Three of these carry the thin plastic roof panel of a cabinet, so 90 a year. Each spans from front to back between two frame rails that are 1020 mm apart. Near each end it rests on a steel tab with an M5 thread, 13 mm in from the rail; the panel's underside lies 15 mm above the tabs. An air hood passes 14 mm below the level of the tabs' upper faces and must not be touched by the piece when someone presses on the roof right above it with 200 N. The place is dry, and the panel has a 6 mm hole above each thread.

The tabs and the panel leave exactly 15 mm of height, so only width and material are open. The screws are 994 mm apart. With 200 N in the middle, an aluminium flat 25 mm wide sags 8.4 mm, and the roof's own weight adds less than 1 mm. That stays clear of the hood 14 mm below. A bar 15 mm wide would sag 14 mm and touch it. The stress is 53 MPa, low for 6061-T6.

Steel would be stiffer, but three times as heavy, and it would need a coat. Aluminium flat bar only has to be sawn and drilled. I cut it to 1017 mm, which leaves 1.5 mm at each rail, and put one 5.5 mm hole over each tab, so that a single screw clamps panel, bearer and tab together.

CAD program (CadQuery, mm):

```python
"""Roof bearer."""

import cadquery as cq

DEPTH = 1120
TUBE = 50
TAB_HOLE = 13
BEARER_W, BEARER_H = 25, 15
GAP = 1.5
CLEAR = {3: 3.4, 4: 4.5, 5: 5.5, 6: 6.6, 8: 9, 10: 11, 16: 17.5}  # ISO 273, by the screw's size

length = DEPTH - 2 * (TUBE + GAP)
screw_y = DEPTH / 2 - TUBE - TAB_HOLE
hole = CLEAR[5]
points = [(0, -screw_y), (0, screw_y)]

result = (
    cq.Workplane("XY")
    .box(BEARER_W, length, BEARER_H, centered=(True, True, False))
    .faces(">Z")
    .workplane(origin=(0, 0, BEARER_H))
    .pushPoints(points)
    .hole(hole)
)
```
